A spring balancer relieves the shoulder of a robot arm. This part houses its springs and swings on two trunnions as the arm moves. Sizes are from the trunnion line.

- Three nested springs, 245, 181 and 131 mm outside, rest at 290, 304 and 312 mm in front. They push forward with up to 52 kN.
- A 45 mm rod passes out through the front, in two bushes 50 mm outside and 30 long, behind a 55 x 7 wiper.
- The trunnion journals are 45 mm, in bushes of the same size. They stand on brackets whose inner faces are 326 mm apart. Behind each journal is a 50 mm shoulder that the bush's end runs against; the two shoulders are 320.4 mm apart.
- A 246 mm piston enters from the rear.
- A flat lid, 300 mm across, closes the rear at 205 mm, with six M8 screws on a 268 circle. During assembly it holds back 25 kN of spring force.
- Dusty, wet halls; 60 a year.

Ductile iron, sand-cast round a core, gives the stepped spring seats, the rod guide and the trunnion bosses in one piece. The wall is 12 mm on a 300 mm outside. The springs pull it with 52,000 N over 10,860 mm², only 5 MPa, so casting sets the thickness, not strength.

Each inner spring sits in its own recess with 1.5 mm of room around it. The rod's guide is a tube that reaches back inside the smallest spring, which makes space for both bushes without a longer nose.

A full rim for the lid's screws would be a heavy ring of metal, so I use six lugs of 24 mm. They leave 250 mm free for the piston and take about 4 kN per screw. The trunnion bosses also stop 125 mm from the middle, clear of the outer spring. Outside they end at 158.5, so the bushes can stand 1.5 proud and set the side play.

It is poured nose up with a riser on the nose, which is faced afterwards. The bush seats are cored small, drilled and honed.

The model, in build123d:

```python
"""Balancer drum."""

import cmath
import functools
import math
from collections import namedtuple
from build123d import *

DRAFT = 1.2
STOCK = 3
LEAD_IN = 0.8
PITCH = {3: 0.5, 4: 0.7, 5: 0.8, 6: 1, 8: 1.25, 10: 1.5, 12: 1.75, 16: 2, 20: 2.5}
CLEAR = {3: 3.4, 4: 4.5, 5: 5.5, 6: 6.6, 8: 9, 10: 11, 12: 13.5, 16: 17.5, 20: 22}
BUSH = (45, 50, 30)
WIPER = (45, 55, 7)
DRUM_R, DRUM_WALL, DRUM_FRONT, DRUM_NOSE, DRUM_BACK, DRUM_BOSS = 150, 12, -280, -345, 205, 160
DRUM_LID_PCD = 268
GUIDE_END = -254
SPRINGS = {"outer": (245, 29, 7.5), "inner": (181, 22, 10.75), "core": (131, 16, 15.5)}   # outside, wire, active coils
SPRING_SEAT = {"outer": -290, "inner": -304, "core": -312}
BUSH_PROUD = 1.5               # the trunnion bushes are pressed in to a gauge, which sets the side play
XP = (1, 0, 0)
YP = (0, 1, 0)
YM = (0, -1, 0)
ZP = (0, 0, 1)
ZM = (0, 0, -1)
PLANES = {"x": (Plane.YZ, 1), "y": (Plane.XZ, -1), "z": (Plane.XY, 1)}


def contour(nodes):
    """A face inside the nodes, which run counter-clockwise: rounded corners, and eyes joined by tangents."""
    if len(nodes) == 1:
        return Face(Wire.make_circle(nodes[0][2], Plane(origin=nodes[0][:2])))
    spots = [complex(*n[:2]) for n in nodes]
    wraps = [n[2] if len(n) > 3 else 0 for n in nodes]
    steps = [(spots[(k + 1) % len(nodes)] - spots[k], wraps[k] - wraps[(k + 1) % len(nodes)]) for k in range(len(nodes))]
    ways = [d / abs(d) * cmath.exp(1j * math.asin(dr / abs(d))) for d, dr in steps]
    ends = []
    for k, node in enumerate(nodes):
        into, out = ways[k - 1], ways[k]
        cut = node[2] * math.tan(abs(cmath.phase(out / into)) / 2)
        ends.append((spots[k] - 1j * into * wraps[k], spots[k] - 1j * out * wraps[k]) if wraps[k] else (spots[k] - into * cut, spots[k] + out * cut))
    xy, edges = lambda c: (c.real, c.imag), []
    for k, (start, end) in enumerate(ends):
        if abs(end - start) > 1e-6:
            edges.append(Edge.make_tangent_arc(xy(start), xy(ways[k - 1]), xy(end)))
        edges.append(Edge.make_line(xy(end), xy(ends[(k + 1) % len(ends)][0])))
    return Face(Wire(edges))


def slab(nodes, a, b, edge=0, parting=None, axis="y"):
    """The outline drawn from a to b along the axis, with draft from the parting, and rounded edges (one radius, or one for each end)."""
    plane, sign = PLANES[axis]
    radii = edge if isinstance(edge, tuple) else (edge, edge)
    widest = a if parting is None else min(max(parting, min(a, b)), max(a, b))
    with BuildPart() as solid:
        for end in (a, b):
            if end != widest:
                half = extrude(contour(nodes), amount=abs(end - widest), dir=ZP, taper=0 if parting is None else DRAFT, mode=Mode.PRIVATE)
                add(Pos(0, 0, sign * widest) * (half if sign * (end - widest) > 0 else half.mirror(Plane.XY)))
        for end, radius in zip((a, b), radii):
            if radius:
                fillet(solid.edges().filter_by_position(Axis.Z, sign * end - 0.01, sign * end + 0.01), radius)
    return plane.location * solid.part


def disc(u, v, r, a, b, edge=0, parting=None, axis="y"):
    return slab([(u, v, r)], a, b, edge, parting, axis)


def turned(profile):
    """A solid of revolution about z from (radius, z) corners."""
    with BuildPart() as solid:
        with BuildSketch(Plane.XZ):
            with BuildLine():
                Polyline(*profile, close=True)
            make_face()
        revolve(axis=Axis.Z)
    return solid.part


def ring(bore, outside, length, z=0):
    return turned([(bore / 2, z), (outside / 2, z), (outside / 2, z + length), (bore / 2, z + length)])


def facing(at, way, clock=None):
    """A place whose z points along way."""
    return Location(Plane(origin=tuple(at), x_dir=clock or (YP if abs(way[0]) > 0.5 else XP), z_dir=tuple(way)))


def circle(pcd, count, start=0, centre=(0, 0)):
    """Points of a bolt circle; count is a number or a list of angles."""
    angles = count if isinstance(count, list) else [start + 360 * k / count for k in range(count)]
    return [(centre[0] + pcd / 2 * math.cos(math.radians(a)), centre[1] + pcd / 2 * math.sin(math.radians(a))) for a in angles]


Cut = namedtuple("Cut", "kind at way d depth")


def along_y(kind, spot, mouth, floor, d):
    return Cut(kind, (spot[0], mouth, spot[1]), YP if floor > mouth else YM, d, abs(floor - mouth))


def along_z(kind, spot, mouth, floor, d):
    return Cut(kind, (*spot, mouth), ZP if floor > mouth else ZM, d, abs(floor - mouth))


def tap_drill(d):
    """Diameter of the drill, and how far it goes past a blind thread."""
    return round(d - PITCH[d] + 0.001, 1) if d != 12 else 10.2, 3 * PITCH[d]


def ream_drill(d):
    return d - (0.2 if d <= 13 else 0.5)


@functools.cache
def cutter(kind, d, depth):
    r, point = d / 2, lambda r: r / math.tan(math.radians(59))
    if kind == "tap":
        core, past = tap_drill(d)
        return turned([(0, 0), (r, 0), (r, depth), (core / 2, depth), (core / 2, depth + past), (0, depth + past + point(core / 2))])
    if kind == "sunk":
        head, r = 1.12 * d, CLEAR[d] / 2
        return turned([(0, 0), (head, 0), (r, head - r), (r, depth), (0, depth)])
    if kind in ("drill", "pilot", "clamp"):
        return turned([(0, 0), (r, 0), (r, depth), (0, depth + point(r))])
    if kind == "ream":
        pilot = ream_drill(d) / 2
        return turned([(0, 0), (r, 0), (r, depth + 0.5), (pilot, depth + 0.5), (0, depth + 0.5 + point(pilot))])
    if kind in ("seat", "honed"):
        floor = [(r - 0.25, depth), (0, depth + point(r - 0.25))] if kind == "honed" else [(0, depth)]
        return turned([(0, 0), (r + LEAD_IN, 0), (r, LEAD_IN), (r, depth), *floor])
    return ring(0, d, depth)


def cutters(cuts):
    return [facing(c.at, c.way) * cutter(c.kind, c.d, c.depth) for c in cuts]


def machined(blank, cuts):
    with BuildPart() as piece:
        add(blank)
        add(cutters([c for c in cuts if c.kind in ("face", "bore", "seat", "honed")]), mode=Mode.SUBTRACT)
        add(cutters([c for c in cuts if c.kind not in ("face", "bore", "seat", "honed")]), mode=Mode.SUBTRACT)
    return piece.part


BUSH_CORE = BUSH[1] / 2 - STOCK - 1   # radius of the cored holes under the three bush seats
DRUM_LUG, DRUM_MOUTH = (24, 32), 250   # the lugs' diameter and length, and the way that they leave for the piston


def drum_body():
    with BuildPart() as drum:
        add(turned([(0, DRUM_NOSE - STOCK), (48, DRUM_NOSE - STOCK), (48, DRUM_NOSE), (DRUM_R, DRUM_FRONT - 12), (DRUM_R, DRUM_BACK + STOCK), (0, DRUM_BACK + STOCK)]))
        add(disc(0, 0, 48, BUSH_PROUD - DRUM_BOSS, DRUM_BOSS - BUSH_PROUD, 3))
    return drum.part


def drum_rooms():
    inner = DRUM_R - DRUM_WALL
    steps = [(SPRINGS[size][0] / 2 + 1.5, SPRING_SEAT[seat]) for size, following in (("core", "inner"), ("inner", "outer")) for seat in (size, following)]
    seats = [(42, SPRING_SEAT["core"]), *steps, (125, SPRING_SEAT["outer"]), (inner, SPRING_SEAT["outer"] + 12)]
    with BuildPart() as inside:
        add(turned([(0, GUIDE_END), (40, GUIDE_END), *seats, (inner, DRUM_BACK + 60), (0, DRUM_BACK + 60)]))
        for p in circle(DRUM_MOUTH + DRUM_LUG[0], 6):   # lugs for the lid's screws
            add(disc(*p, DRUM_LUG[0] / 2, DRUM_BACK - DRUM_LUG[1], DRUM_BACK + 60, 5, axis="z"), mode=Mode.SUBTRACT)
        for side in (-1, 1):
            add(disc(0, 0, 45, side * 125, side * 150), mode=Mode.SUBTRACT)
    return [inside.part, disc(0, 0, BUSH_CORE, DRUM_NOSE - 10, GUIDE_END + 8, axis="z"), disc(0, 0, BUSH_CORE, -DRUM_BOSS, DRUM_BOSS)]


DRUM_CUTS = [along_z("face", (0, 0), DRUM_BACK + STOCK + 1, DRUM_BACK, 2 * DRUM_R + 4), along_z("face", (0, 0), DRUM_NOSE - STOCK - 1, DRUM_NOSE, 100),
             along_z("honed", (0, 0), DRUM_NOSE, DRUM_NOSE + WIPER[2], WIPER[1]),
             along_z("honed", (0, 0), DRUM_NOSE + WIPER[2], GUIDE_END + 1, BUSH[1]),
             *[along_y("honed", (0, 0), side * (DRUM_BOSS - BUSH_PROUD), side * 124, BUSH[1]) for side in (-1, 1)],
             *[along_z("tap", p, DRUM_BACK, DRUM_BACK - 19, 8) for p in circle(DRUM_LID_PCD, 6)]]
body = drum_body()
rooms = drum_rooms()
cuts = DRUM_CUTS

with BuildPart() as piece:
    add(body)
    for room in rooms:
        add(room, mode=Mode.SUBTRACT)

result = machined(piece.part, cuts)
```
